Between a robot's roll reducer and the hub that carries its forearm, one piece has to pass on the torque and hold the bearing's inner ring from behind. Distances run forward from the reducer's output face.

- Output: Ø76, 3 mm proud of its fixed housing; 12 M4 threads on a 66 mm circle; 4 mm hole at radius 33, 15° from a screw.
- Bearing inner ring: bore 80, from 4 to 20 mm.
- Hub: enters the bearing from the front, its back at 7.2 mm. Long M4 screws run through it into the output and must squeeze the inner ring, not the pieces between.
- A pin clocks output, this piece and hub, and is pressed in here.
- A Ø25 cable tube passes through the middle.
- Torque 127 N m at peak; in oil.
- 300 are needed a year.

Everything here is round and must run true, so the ring is turned from C45, then drilled and reamed.

A recess Ø76, 2 mm deep, centres it on the output and stays 1 mm clear of the fixed housing. The collar, almost 90 mm across, ends 4 mm ahead of the output face and bears on the inner ring's back. A spigot of 79.96 mm then reaches 3 mm into the bearing.

The ring stops at 7 mm. The 0.2 mm left before the hub means the screws close on the bearing and on nothing else.

Twelve M4 screws at about 4 kN hold 12 × 4,000 × 0.15 × 0.033 = 238 N m by friction, against 127. The pin's hole is reamed 0.03 mm under size for the press fit. A 39 mm bore clears the cable tube.

CAD program (CadQuery, mm):

```python
"""Hub ring."""

import math
import cadquery as cq

LEAD = 0.5  # lead-in chamfer of bores and spigots
FIT = 0.04  # play of a spigot in its seat, taken off the spigot
TIGHT = 0.03  # how much smaller the seat of a bought dowel or bearing is than the part
CLEAR = {4: 4.5}

# Strain-wave unit. z = 0 is the ring's seat on its output
WAVE25_OUT_D = 76
WAVE25_OUT_Z = 21
WAVE25_OUT_PCD = 66
WAVE25_OUT_COUNT = 12
WAVE25_SHAFT = 35
WAVE25_DOWEL_R = 33
WAVE_DOWEL = 4  # the dowel that clocks what an output carries is pressed into that piece
J4_SEAT_Y = 144
HUB_SEAL = (90, 110, 8)
ROLL_BEARING, ROLL_BEARING_Y = (80, 120, 16), 169

J4_OUT_Y = J4_SEAT_Y + WAVE25_OUT_Z
HUB_RING_T = 7
HUB_COLLAR = ROLL_BEARING_Y - J4_OUT_Y
HUB_D = HUB_SEAL[0] - FIT

collar_r = HUB_D / 2
spigot_r = (ROLL_BEARING[0] - FIT) / 2
recess_r = WAVE25_OUT_D / 2
bore_r = (WAVE25_SHAFT + 4) / 2
dowel_angle = math.radians(180 / WAVE25_OUT_COUNT)
dowel_spot = (WAVE25_DOWEL_R * math.cos(dowel_angle), WAVE25_DOWEL_R * math.sin(dowel_angle))

collar = (
    cq.Workplane("XZ")
    .polyline([
        # outside
        (collar_r - LEAD, -2),
        (collar_r, -2 + LEAD),
        (collar_r, HUB_COLLAR - LEAD),
        (collar_r - LEAD, HUB_COLLAR),
        (spigot_r, HUB_COLLAR),
        (spigot_r, HUB_RING_T - LEAD),
        (spigot_r - LEAD, HUB_RING_T),
        # inside
        (bore_r + LEAD, HUB_RING_T),
        (bore_r, HUB_RING_T - LEAD),
        (bore_r, LEAD),
        (bore_r + LEAD, 0),
        (recess_r, 0),
        (recess_r, -2 + LEAD),
        (recess_r + LEAD, -2),
    ])
    .close()
    .revolve(360, (0, 0, 0), (0, 1, 0))
    .faces(">Z")
    .workplane(origin=(0, 0, HUB_RING_T))
    .polarArray(WAVE25_OUT_PCD / 2, 0, 360, WAVE25_OUT_COUNT)
    .hole(CLEAR[4])
    .faces(">Z")
    .workplane(origin=(0, 0, HUB_RING_T))
    .pushPoints([dowel_spot])
    .hole(WAVE_DOWEL - TIGHT)
)

result = collar
```
